- Clamps the outer ring of a servo motor's rear bearing into its bracket, so that the shaft cannot move endways with the ring.
- Bearing: 26 mm outside; its inner ring, 15.1 mm, turns and must not be touched.
- The outer ring stands 0.2 mm proud of the bracket's flat face, and may be up to 0.12 mm narrower than nominal.
- Threads in the bracket: two M3, 19 mm either side of the shaft axis.
- A hub of 13.5 mm turns through the middle.
- Thrust on the ring: 98 N from the shaft plus 110 N of spring preload.
- Room behind the ring: 4.3 mm, screw heads of 2.4 mm included.
- Dry, inside a sealed cover. 100,000 a year.

A flat plate does this job, so it is blanked from 1.5 mm DC01 in one stroke and zinc plated. With the screw heads it takes 3.9 of the 4.3 mm.

The 22.5 mm opening covers the outer ring by 1.75 mm all round and stays 3.7 mm clear of the inner one. The body is a 31 mm disc with two 9 mm ears, blended by 3 mm radii, and 3.4 mm holes for the screws.

Because the bearing stands proud, the screws draw the ears down and the plate always presses on the ring; the narrowest ring still stands 0.08 mm out. The screws sit only 6 mm past the ring, so 0.2 mm bends the ears beyond yield. Mild steel takes that set without cracking. The weakest section is across the opening, where 8.5 mm of width is left. At 140 MPa it lets each screw hold 8.5 × 1.5² / 4 × 140 / 6 = 112 N. The pair gives 223 N against 208 N, a thin margin to be tested.

The part in CadQuery (millimetres):

```python
"""Bearing retainer."""

import cadquery as cq

CLEAR_M3 = 3.4
REAR_LIP_D = 22.5
RETAINER_T, RETAINER_D, RETAINER_EAR, RETAINER_SCREWS = 1.5, 31, 9, [(0, 19), (0, -19)]

screw_spacing = RETAINER_SCREWS[0][1] - RETAINER_SCREWS[1][1]

slot = (
    cq.Workplane("XY")
    .slot2D(screw_spacing + RETAINER_EAR, RETAINER_EAR, 90)
    .extrude(RETAINER_T)
)

retainer = (
    cq.Workplane("XY")
    .circle(RETAINER_D / 2)
    .extrude(RETAINER_T)
    .union(slot)
    # the four corners where the ears meet the disc
    .edges("|Z")
    .edges(
        cq.selectors.BoxSelector(
            (-RETAINER_EAR, -RETAINER_D / 2, 0),
            (RETAINER_EAR, RETAINER_D / 2, RETAINER_T),
        )
    )
    .fillet(3)
    .faces(">Z")
    .workplane(origin=(0, 0, 0))
    .hole(REAR_LIP_D)
    .pushPoints(RETAINER_SCREWS)
    .hole(CLEAR_M3)
)

result = retainer
```
